- This ring turns a key's rotation into equal radial movement of a chuck's three jaws. 5,000 a year.
- Datum: chuck axis and back face (z = 0).
- It turns on a hub of 49.97 js7 that thickens to 50.4 above z 39.3. Hub play shows as run-out of the work, so 0.05 at most.
- Room: a cavity 93 across with its floor at z 42.6 in front; behind, a thrust ring of 51.4 to 56 diameter at z 29.45. End float 0.1.
- Three radial pinions at z 21 drive it: nine teeth, module 2.25 at radius 46.1, teeth from radius 29.5, pressure angle 31.5°. One takes 100 N m.
- Jaw teeth enter from the front: 3.6 wide, pitch 7, tips z 40, roots z 43, flank radii 25 and 46. Each jaw takes 10 kN or more.
- The grip must hold when the key is removed, at a friction of 0.1.
- Greased, but some coolant arrives.

Both faces of one ring work hard here: 100 N m at a pinion becomes 456 N m on the scroll. I forge it in 42CrMo4, mill the teeth and spiral, harden it, and grind the bore and thrust faces.

In front is a single-start spiral of pitch 7. Its thread is 3.2 wide, leaving 3.8 for the jaws' teeth, and about 3 high. The steepest lead is 2.5°, far below the 5.7° that friction of 0.1 can hold. The roots have 0.5 fillets, and both ends keep the full section, with no thin tail to break.

Behind are 41 bevel teeth, cut as straight V gaps towards the apex, so a plain V cutter can make them. It must be ground to 63°, twice the pressure angle: a stock 60° cutter would leave each flank 1.5° off. About 5.5 mm of steel remains between their roots and the spiral's groove at the rim.

The bore is 50 JS6. It opens to 51 at the front, which leads it onto the hub and clears the thicker root. Outside, 92 leaves 0.5 all round.

CAD program (CadQuery, mm):

```python
"""Scroll."""

from math import atan, cos, hypot, radians, sin, tan
import cadquery as cq

EDGE = 0.5
CAVITY_TOP = 42.6
HUB_D = 50
FLOAT = 0.1
PINION_ANGLES = (90, 210, 330)
SCROLL_D, SCROLL_BACK, LAND_D, MOUTH_Z = 92, 29.5, 57, 38.5
PITCH, THREAD_W, THREAD_FILLET, GROOVE_FLOOR = 7, 3.2, 0.5, 39.5  # Archimedean spiral
THREAD_START, THREAD_END = 120, 990  # degrees; both ends have the full section
SCROLL_TOP = CAVITY_TOP - FLOAT / 2
MODULE, PINION_TEETH, SCROLL_TEETH = 2.25, 9, 41
PRESSURE_ANGLE = 31.5  # half the angle of the vee cutter, which has 63 degrees
SCROLL_ADDENDUM = 0.9 * MODULE
PINION_TOOTH = 3.75
BACKLASH = 0.25
ROOT_R = 0.5
HEEL_X, PITCH_R = MODULE * SCROLL_TEETH / 2, MODULE * PINION_TEETH / 2
CONE, CONE_LENGTH = atan(PITCH_R / HEEL_X), hypot(PITCH_R, HEEL_X)
FLANK_SLOPE = tan(radians(PRESSURE_ANGLE))
VEE_CONE = CONE + atan((PINION_TOOTH + BACKLASH) / 2 / FLANK_SLOPE / CONE_LENGTH)  # where the flanks of a scroll's gap would meet
PINION_Z = 21
TOE_X = 29.5


def polar(r, angle):
    return r * cos(radians(angle)), r * sin(radians(angle))


def spiral_r(angle):
    """Radius of the middle of the scroll's thread."""
    return HUB_D / 2 + PITCH * angle / 360


def scroll_back(r):
    """Height of the tips of the scroll's bevel teeth."""
    return PINION_Z + r * tan(CONE - atan(SCROLL_ADDENDUM / CONE_LENGTH))


bore, land, rim = HUB_D / 2, LAND_D / 2, SCROLL_D / 2

# one tooth gap: a round-bottomed vee along a line through the apex
depth = 3 * MODULE
section = (
    cq.Sketch()
    .polygon([(0, 0), (-depth * FLANK_SLOPE, -depth), (depth * FLANK_SLOPE, -depth), (0, 0)])
    .vertices(">Y")
    .fillet(ROOT_R)
)
gap = (
    cq.Workplane(cq.Plane(origin=(0, 0, PINION_Z), xDir=(0, 1, 0), normal=(cos(VEE_CONE), 0, sin(VEE_CONE))))
    .workplane(offset=bore)
    .placeSketch(section)
    .extrude(rim)
)

# the offset needs a path of more than one edge, so the spiral is halved
spiral = (
    cq.Workplane("XY", origin=(0, 0, GROOVE_FLOOR))
    .spline([polar(spiral_r(a), a) for a in range(THREAD_START, THREAD_END + 1, 5)])
    .val()
)
start, middle, end = [spiral.paramAt(d) for d in (0, 0.5, 1)]
path = cq.Wire.assembleEdges([spiral.trim(start, middle), spiral.trim(middle, end)])
ridge = (
    cq.Workplane("XY")
    .newObject(path.offset2D(THREAD_W / 2))
    .toPending()
    .extrude(SCROLL_TOP - GROOVE_FLOOR)
)

# on a plate that is larger than the scroll
thread = cq.Workplane("XY").circle(rim + PITCH).extrude(GROOVE_FLOOR).union(ridge)
groove_floor = thread.faces("|Z").faces(">Z[1]").val()
thread = thread.newObject(groove_floor.innerWires()[0].Edges()).fillet(THREAD_FILLET)

# the bore opens toward the front, to lead onto the hub and clear its root
scroll = (
    cq.Workplane("XZ")
    .polyline([
        (bore + EDGE, SCROLL_BACK),
        (land, SCROLL_BACK),
        (TOE_X, scroll_back(TOE_X)),
        (rim, scroll_back(rim)),
        (rim, CAVITY_TOP),
        (bore + EDGE, CAVITY_TOP),
        (bore + EDGE, MOUTH_Z + EDGE),
        (bore, MOUTH_Z),
        (bore, SCROLL_BACK + EDGE),
    ])
    .close()
    .revolve(360, (0, 0), (0, 1))
    .intersect(thread)
)
gaps = [
    gap.rotate((0, 0, 0), (0, 0, 1), PINION_ANGLES[0] + i * 360 / SCROLL_TEETH).val()
    for i in range(SCROLL_TEETH)
]

result = cq.Workplane(obj=scroll.val().cut(*gaps).clean())
```
